A crawler is built in two halves that rock against each other. This part is the axle between them. Positions run along it from the robot's middle.

- Right half: clamped in two 25.4 mm bores, at 58.5 to 76.5 and 186.5 to 204.5 mm. An upright 6 mm pin goes through at 195.5 mm.
- Left half: turns on it in two plastic bushes of 25.6 mm bore, at -57.5 to -78.5 and -184.5 to -205.5 mm.
- Two collars stop the swing at 20 degrees. An M5 screw from below keys each to this part, at -179.3 and -210.7 mm, reaching 4.7 mm in.
- Loads: 136 N m of bending and 2,100 N along the tube when a fall is caught; 57 N m of twist at the stops.
- Wet tanks, five robots a year.

The bores call for a 25.4 mm round, which is stock tube, so the part is sawn, drilled and polished to run in the bushes. Aluminium 6061-T6 keeps it light and free of rust.

The wall is 6.35 mm because of the holes rather than the plain section. Bending gives 136,000 / 1,508 = 90 MPa in the full tube, and 144 MPa if all of it reached the pin's hole. The stop's twist presses the pin on each wall with 57,000 / 19 = 3,000 N, or 79 MPa. The collars' screws also get their full 4.7 mm of metal; if both carry the twist, they press on it with 57,000 / (2 x 10.35 x 23.5) = 117 MPa. The pull along the tube comes on one collar's screw, with 2,100 / 23.5 = 89 MPa, and on the pin in both walls, with 2,100 / (2 x 38.1) = 28 MPa.

The screws' holes are 5.1 mm, through the lower wall only. The pin's hole is reamed with the clamp closed, so that the holes line up. The tube is 434 mm long, which leaves clear bore beyond the last screw and the pin for plugs against water.

The model, in build123d:

```python
"""Cross tube."""

from build123d import *

SPAN = 525
GRIP = 0.01  # the pin's hole is smaller than the pin by twice this
SERVO_L = 49
SERVO_FACE = 82
BALL_X = SPAN / 2 - SERVO_FACE - SERVO_L
CHEEK_IN = 64
CHEEK_OUT = 73
RAIL_W = 18
RAIL_IN = CHEEK_OUT - RAIL_W
TUBE_D, TUBE_WALL, TUBE_PLUG_L = 25.4, 6.35, 10.5
CROSS_PIN = (6, 40)  # diameter and length; it goes up through the right half's outer clamp and the tube
CROSS_PIN_HOLE = CROSS_PIN[0] - 2 * GRIP
BUSH_L = RAIL_W + 1
BUSH_FLANGE_T = 2
COLLAR_T = 10
COLLAR_PLAY = 0.2
COLLAR_FACES = (RAIL_IN + BUSH_L + COLLAR_PLAY, RAIL_IN - BUSH_FLANGE_T - COLLAR_PLAY)  # from the left half's middle; a collar at each end of its outer bush sets it along the tube
X, Y, Z = Vector(1, 0, 0), Vector(0, 1, 0), Vector(0, 0, 1)
DOWN = (Align.CENTER, Align.CENTER, Align.MAX)
BOTH = (-1, 1)


def facing(point, way, across=None):
    """A place at point whose z axis looks along way."""
    return Location(Plane(origin=point, z_dir=way, x_dir=across or (Y if abs(Vector(way).normalized().X) > 0.9 else X)))


def holes(points, way, d, depth):
    """Holes into a face that looks along way."""
    with Locations(*[facing(p, way) for p in points]):
        Cylinder(d / 2, depth, align=DOWN, mode=Mode.SUBTRACT)


TUBE_X = (-BALL_X - COLLAR_FACES[0] - COLLAR_T / 2 - 3 - TUBE_PLUG_L, BALL_X + CHEEK_IN + CROSS_PIN[0] / 2 + 1 + TUBE_PLUG_L)  # the plugs end short of the collar's screw and the pin
COLLAR_SCREWS_X = [s * COLLAR_T / 2 - face - BALL_X for s, face in zip(BOTH, COLLAR_FACES)]

with BuildPart() as tube:
    with BuildSketch(Plane.YZ.offset(TUBE_X[0])):
        Circle(TUBE_D / 2)
        Circle(TUBE_D / 2 - TUBE_WALL, mode=Mode.SUBTRACT)
    extrude(amount=TUBE_X[1] - TUBE_X[0])
    holes([(x, 0, -TUBE_D / 2) for x in COLLAR_SCREWS_X], -Z, 5.1, TUBE_D / 2)  # the collars' screws key into these
    holes([(BALL_X + CHEEK_IN, 0, -TUBE_D / 2)], -Z, CROSS_PIN_HOLE, TUBE_D)

result = tube.part
```
